Four coil ends of a small stepper must be joined to a six-way socket inside the motor's rear end. Origin: the motor's axis, with x toward the socket.

- Two plastic posts support the board at a radius of 7.3 mm, 67.5° either side of x. Each ends in a peg 0.9 mm across and 1.3 mm long.
- The socket, 11.4 mm wide, has six 0.5 mm legs in a row at x = 7.6 mm, 1.5 mm apart and centred on the axis.
- Phase A goes to ways 3 and 6, phase B to ways 1 and 4. The coil ends are 0.15 mm wire and can be led anywhere on the board.
- A bearing boss of 11 mm diameter stands in the middle. The pocket round it is 17.8 mm across, with an 11.6 mm wide window toward the socket.

The board carries 0.5 A at 24 V beside windings that may near 130 °C. It can be up to 0.9 mm thick. All soldering is done from the rear. Build 500 a year.

The free space is a ring 3.4 mm wide, so the board is an arc: radii of 5.7 and 8.75 mm, reaching 80° to each side. That clears the boss by 0.2 mm and the pocket by 0.15 mm. A tab as wide as the socket runs out to x = 9.9 mm and gives the legs' holes some land on both sides.

It is an etched FR4 board, 0.8 mm thick, with plated holes, so that legs and wires can be soldered from the rear alone. The peg holes are 1 mm, for a bonded fit on the 0.9 mm pegs, which stand 0.5 mm through. The legs get 0.7 mm holes.

The coil ends get 0.5 mm holes at a radius of 7 mm, 36° and 48° to each side. There they are clear of the row of legs and each lies on the side of its own way, which keeps the tracks short. Heat from the windings is near the limit of common FR4 and has to be tested.

CAD program (build123d, mm):

```python
"""Terminal board. The socket's legs and the coil ends come through plated holes, and are soldered from the open rear."""

from math import cos, radians, sin
from build123d import *

WIDTH = 20
SOCKET_W = 11.4
WAY_PITCH, WAYS = 1.5, 6
WAY_Y = {way: (way - (WAYS + 1) / 2) * WAY_PITCH for way in range(1, WAYS + 1)}
LEG_X = 7.6
LEG_HOLE = 0.7
BOARD_T, BOARD_INNER_R, BOARD_OUTER_R, BOARD_ARC, BOARD_TAB_X = 0.8, 5.7, 8.75, 80, 9.9
POST_R = 7.3
POST_ANGLE = 67.5
PEG_HOLE = 1
COIL_PAD_R, COIL_PAD_ANGLES, COIL_HOLE = 7, {1: -36, 3: -48, 4: 48, 6: 36}, 0.5
FROM_LEFT = (Align.MIN, Align.CENTER)


def polar(r, angle):
    return r * cos(radians(angle)), r * sin(radians(angle))


with BuildPart() as board:
    with BuildSketch():
        Circle(BOARD_OUTER_R)
        Polygon((0, 0), polar(WIDTH, -BOARD_ARC), (WIDTH, 0), polar(WIDTH, BOARD_ARC), align=None, mode=Mode.INTERSECT)
        with Locations((BOARD_INNER_R, 0)):
            Rectangle(BOARD_TAB_X - BOARD_INNER_R, SOCKET_W, align=FROM_LEFT)
        Circle(BOARD_INNER_R, mode=Mode.SUBTRACT)
        with Locations(polar(POST_R, -POST_ANGLE), polar(POST_R, POST_ANGLE)):
            Circle(PEG_HOLE / 2, mode=Mode.SUBTRACT)
        with Locations(*[(LEG_X, y) for y in WAY_Y.values()]):
            Circle(LEG_HOLE / 2, mode=Mode.SUBTRACT)
        with Locations(*[polar(COIL_PAD_R, angle) for angle in COIL_PAD_ANGLES.values()]):
            Circle(COIL_HOLE / 2, mode=Mode.SUBTRACT)
    extrude(amount=BOARD_T)

result = board.part
```
